- Joins two guided air cylinders at right angles in a reject gripper: a level one moves this part, and an upright one hangs from it.
- Datum: the upright cylinder's side face, its middle and its top.
- Upright cylinder: 148 mm wide, 144 mm high, lying flat against the part. M10 threads 33 mm each side of the middle, 94 and 124 mm down.
- Level cylinder's end plate: 146 mm wide, from 2 to 62 mm down, its face 12 mm from the datum. M10 threads 65 mm each side, 12 and 52 mm down.
- A guide rail's arm, 25 x 35 mm, meets the part 16 mm from the datum, 110 to 145 mm down. M8 threads at 118 and 137 mm.
- A drag chain's plate is screwed on from below, 148.5 mm down, with M5 at 25 and 60 mm from the middle, both to the left as seen from the upright cylinder, and 8 mm from the datum.
- Load: 25 kg hanging 32 mm out from the datum; 1,180 N upward there if the gripper lands on something.
- 12 are made each year.

Three units meet on two sides of one plate, and the guide rail only runs freely if they are square to each other. I saw the plate from bright flat bar, 150 x 16 mm, to 158 mm, so most faces need no machining.

The one milled feature is a rebate 4 mm deep across the upper part. Its ledge lies against the lower edge of the level cylinder's end plate and squares the adapter on it.

The upright cylinder covers the screws that go to the end plate and to the rail's arm. Those holes are therefore countersunk, M10 and M8. The upright cylinder's own screws come from the other side, below the end plate, where their heads are free.

The rebated part is 12 mm thick. If the gripper lands on something, 1,180 N × 38 mm = 45 N·m bends it. Across the two countersinks 113 mm of width remains, 2,700 mm³, so about 17 MPa.

The chain plate's M5 threads are in the lower edge. The finish is blackening.

The part in OpenSCAD (millimetres):

```openscad
// Slide adapter. Its rebate squares it on the level cylinder's end plate.
// x runs from the upright cylinder's axis, z up from the floor: the datum lies at x = 32, y = 0, z = 1413.

$fn = 96;
eps = 0.01;

X = [0, 90, 0];  // turns a tool from z to x
Z = [0, 0, 0];
CLEAR = [[3, 3.4], [4, 4.5], [5, 5.5], [6, 6.6], [8, 9], [10, 11], [12, 13.5], [16, 17.5]];

RUNNER_H = 30;
GUIDED = [64, 148, 44];  // a guided cylinder's body, without its stroke
CHAIN_H = 31;
CHAIN_R = 75;

DROP = 100;
SLIDE_TOP = 1413;
ADAPTER_T = 16;
ADAPTER_H = 150;
SLIDE_Z = SLIDE_TOP - GUIDED[0] / 2;
SHELF_Z = SLIDE_TOP - GUIDED[0];
CHAIN_Z = 1430;
ADAPTER_X = GUIDED[0] / 2;
ADAPTER_Z = CHAIN_Z - 2 * CHAIN_R - CHAIN_H / 2;
DROP_BOLTS = grid([ADAPTER_X], pair(66),
                  [SLIDE_TOP - (GUIDED[2] + DROP - 20), SLIDE_TOP - min(94, DROP - 6)]);
ADAPTER_BOLTS = grid([ADAPTER_X], pair(130), pair(40, SLIDE_Z));
SHELF_T = 16;
REACH_ARM = [25, 35];
REACH_RAIL_Z = SHELF_Z - SHELF_T - RUNNER_H;
REACH_ARM_BOLTS = grid([ADAPTER_X], [0], pair(19, REACH_RAIL_Z - REACH_ARM[1] / 2));
TOW_SCREWS = grid([ADAPTER_X + ADAPTER_T / 2], [25, 60], [ADAPTER_Z]);

// Points at every combination of the three lists.
function grid(xs, ys, zs) = [for (x = xs, y = ys, z = zs) [x, y, z]];

function pair(apart, middle = 0) = [middle - apart / 2, middle + apart / 2];

module drill(d, starts, way, depth, through = true) {
    for (start = starts)
        translate(start) rotate(way) translate([0, 0, -eps])
            cylinder(d = d, h = depth + (through ? 2 : 1) * eps);
}

// Clearance holes for ISO 10642 heads.
module countersink(d, starts, way, depth) {
    drill(lookup(d, CLEAR), starts, way, depth);
    for (start = starts)
        translate(start) rotate(way) translate([0, 0, -eps])
            cylinder(r1 = 1.12 * d + eps, r2 = d / 2, h = 0.62 * d + eps);
}

module plate() {
    width = GUIDED[1] + 10;
    difference() {
        translate([ADAPTER_X, -width / 2, ADAPTER_Z])
            cube([ADAPTER_T, width, ADAPTER_H]);
        // rebate
        translate([ADAPTER_X + ADAPTER_T - 4, -width / 2 - eps, SHELF_Z + 2])
            cube([4 + eps, width + 2 * eps, ADAPTER_Z + ADAPTER_H - SHELF_Z - 2 + eps]);
        countersink(10, ADAPTER_BOLTS, X, ADAPTER_T);
        countersink(8, REACH_ARM_BOLTS, X, ADAPTER_T);
        drill(lookup(10, CLEAR), DROP_BOLTS, X, ADAPTER_T);
        drill(5, TOW_SCREWS, Z, 14, through = false);
    }
}

plate();
```
